Two hooks, one on each side of a fuse holder, guide it home and give a portable loadbreak tool a round bar 9 mm thick to hang on. Taking as datum an upright bolt in the frame above, at mid-thickness of the 10 mm steel flat that it clamps, the supporting steel tang is 20 mm wide, its rear face is 79.5 mm forward and it reaches from 56 to 70 mm down; the holder's collar, 31.5 mm across, swings in from the front and comes to rest with its axis 110 mm forward. The collar must be centred within 2.5 mm each way, one hook may be pulled down with 200 N at 125 mm forward and 38 mm to the side, and 30,000 sets are wanted a year for outdoor use.

One 9 mm rod can form both hooks, so I bend it in a single piece from S355, weld its middle across the back of the tang and galvanise the two together. The weld then holds a continuous bar, not two loose ends.

The arms run forward 45 mm apart between centres. That leaves 36 mm clear for the 31.5 mm collar, or 2.25 mm each side. From about the collar's axis they flare to 76 mm between centres, 67 clear, to gather a holder that swings in crooked. The tips then turn up some 30 mm, so that a tool can't slide off. All bends share a 12 mm centre radius, with straights between them for the bending tool. That radius stretches the outer fibre by 4.5/12, some 38%, while S355 is only sure of about 22%, and steel worked so hard cold can turn brittle in the zinc bath. So the rod is bent red-hot, at about 900 °C, and cools in still air.

Beside the tang, 200 N gives about 10 N m of twist and 5.6 of bending, together near 145 MPa against a yield of 355.

CAD program (build123d, mm):

```python
"""Hook rod."""

from build123d import *

UPPER_REACH = 61
TUBE_X = 171
BAR_T = 5
HOOK_D, HOOK_R, HOOK_BAR_X, HOOK_Z = 9, 12, 82, -61
HOOK_THROAT, HOOK_MOUTH = 45, 76  # between the arms' centres: the mouth gathers the holder's collar, the throat centres it
CONTACT_X = TUBE_X - UPPER_REACH
HOOK_BACK = HOOK_BAR_X - (BAR_T + HOOK_D) / 2
HOOK_SIDE = [(HOOK_BACK, HOOK_THROAT / 2, HOOK_Z), (CONTACT_X + 2, HOOK_THROAT / 2, HOOK_Z - 5), (137, HOOK_MOUTH / 2, HOOK_Z - 11), (131, HOOK_MOUTH / 2, HOOK_Z + 21)]
HOOKS = [(x, -y, z) for x, y, z in HOOK_SIDE[::-1]] + HOOK_SIDE

with BuildPart() as rod:
    with BuildLine():
        FilletPolyline(*HOOKS, radius=HOOK_R)
    with BuildSketch(Plane(HOOKS[0], z_dir=Vector(HOOKS[1]) - HOOKS[0])):
        Circle(HOOK_D / 2)
    sweep()
    chamfer([end.edge() for end in rod.faces().filter_by(GeomType.PLANE)], 1)

result = rod.part
```
